Each side of our solar walker has a rear leg that swings on a fixed M3 stud. A link pushes it through a 4 mm pin, 25.5 mm above the stud, and swings it about 14° in all, from near upright to some 13° forward.

What matters is the tail's height: the stud should stay 15.5 mm above the ground through the whole swing, or the body bobs and wastes what little power the panel gives. The body itself pitches 3° to 9° nose-up, which takes some of the forward lean away.

Between the stud's shoulder and its lock nut there is 2.3 mm. The front leg works in the same plane, and its top comes within 8.5 mm of your centre line, 44 mm above the stud. Expect 1 N on the foot and up to 4 N from the link, on dusty paving in summer. We make 6,000 a year.

To hold the stud's height, the sole is an arc about the stud itself, with a radius of 15.5 mm. Whatever the angle, the ground is then the same distance away. The foot is 10 mm wide, enough for the swing after its corners are rounded.

The leg needs only an outline and two holes, so it is laser-cut from 2 mm acrylic. Even sheet of 2.2 mm leaves 0.1 mm under the lock nut. The stud's hole is 3.3 mm and the link pin's 4.2 mm, both free running fits.

The link's 4 N at 25.5 mm bends the blade in its own plane, where it is about 14 mm wide, so stress is negligible. The widest point, 15.5 mm, lies between the two holes. Above the link pin the blade runs on to 52.5 mm and tapers to 8.5 mm, which keeps it clear of the front leg's top.

The part in CadQuery (millimetres):

```python
"""Rear leg."""

from math import sqrt
import cadquery as cq

SHEET = 2  # all plates
REAR_FOOT, REAR_TOP, REAR_LINK = 15.5, 52.5, 25.5  # from the pivot
LEG_W, LEG_WIDEST_AT, FOOT_W, LEG_TOP_W = 15.5, 16, 10, 8.5
FOOT_CORNER, LEG_TOP_CORNER = 2.5, 1.5
STUD_HOLE = 3.3
POST_HOLE = 4.2


def leg_outline(foot, top, sole_r):
    """A barrel-shaped blade along y, with an arc for its sole; the pin that carries it lies at the origin."""
    heel = sole_r - foot - sqrt(sole_r ** 2 - (FOOT_W / 2) ** 2)
    return (
        cq.Workplane("XY")
        .moveTo(-FOOT_W / 2, heel)
        .threePointArc((0, -foot), (FOOT_W / 2, heel))
        .threePointArc((LEG_W / 2, LEG_WIDEST_AT), (LEG_TOP_W / 2, top))
        .lineTo(-LEG_TOP_W / 2, top)
        .threePointArc((-LEG_W / 2, LEG_WIDEST_AT), (-FOOT_W / 2, heel))
        .close()
        .extrude(SHEET)
        .edges("|Z").edges("<Y").fillet(FOOT_CORNER)
        .edges("|Z").edges(">Y").fillet(LEG_TOP_CORNER)
    )


leg = (
    leg_outline(REAR_FOOT, REAR_TOP, REAR_FOOT)
    .faces(">Z").workplane(origin=(0, 0, 0))
    .hole(STUD_HOLE)
    .faces(">Z").workplane(origin=(0, REAR_LINK, 0))
    .hole(POST_HOLE)
)

result = leg
```
